Needed 400 times a year, this piece closes the top of a pallet shuttle's side cover, between the cover's upright skirt and a lifting strip that moves up and down beside it. From the middle of its outer long edge, the skirt below is 1,200 mm long with 32 mm outside corner radii, a 20 mm chassis plate supports it from 44 to 64 mm inward, and the moving strip begins 71.5 mm inward; two sensors with 11 mm collars look up through it at ±409 mm, 54 mm inward, and an antenna with a 22.8 x 7.8 mm foot snaps in at 169 mm toward one end, 17 mm inward, its arms catching 3.2 mm below the top face. It carries no pallet, but must take knocks from boards and the odd boot in a dusty warehouse.

The antenna's clip settles the thickness: its arms catch 3.2 mm down, so 3 mm sheet with about 0.08 mm of powder on its top face alone is held with 0.12 mm of play. Cold-rolled sheet may come about 0.15 mm over its size, too thick for the arms to catch, so it is measured before cutting, and any over 3.1 mm is kept for panels without an antenna. In DC01 steel that also stands up to knocks, with the chassis plate close below.

The plan is 1,200 x 70 mm, with 32 mm radii on the two outer corners to follow the skirt. The inner edge stays 1.5 mm from the moving strip. The sensors get 13 mm holes, 1 mm clear all round their collars, and the antenna a 23 x 8 mm window, close enough for its arms to hold.

Everything lies in one plane, so it is laser-cut. The edges are broken before coating, because powder thins on a sharp edge. It is stitch-welded to the skirt from inside, which limits warping and leaves the outside clean, and both are coated as one. The antenna's window and 3 mm of the underside round it are masked first: powder there would leave the clip only 0.04 mm of play, and the foot 0.02 mm a side.

The part in build123d (millimetres):

```python
"""Border. The top beside a strip; y = 0 is its outer edge."""

from build123d import *

LENGTH = 1200
WIDTH = 836
CORNER_R = 32
SKIN = 3
SIDE = WIDTH / 2
BORDER_Y = 348
END_SEAM_Y = 364
ANTENNA_X = 169
ANTENNA_Y = 401
ANTENNA_FACE = (25, 10)
PALLET_EYE_X, PALLET_EYE_HOLE = 409, 13


def both(size):
    return -size, size


with BuildPart() as border:
    with BuildSketch() as plan:
        Rectangle(LENGTH, SIDE - BORDER_Y, align=(Align.CENTER, Align.MIN))
        fillet(plan.vertices().group_by(Axis.Y)[0], CORNER_R)
        with Locations(*[(x, SIDE - END_SEAM_Y) for x in both(PALLET_EYE_X)]):
            Circle(PALLET_EYE_HOLE / 2, mode=Mode.SUBTRACT)
        with Locations((ANTENNA_X, SIDE - ANTENNA_Y)):
            Rectangle(ANTENNA_FACE[0] - 2, ANTENNA_FACE[1] - 2, mode=Mode.SUBTRACT)
    extrude(amount=SKIN)

result = border.part
```
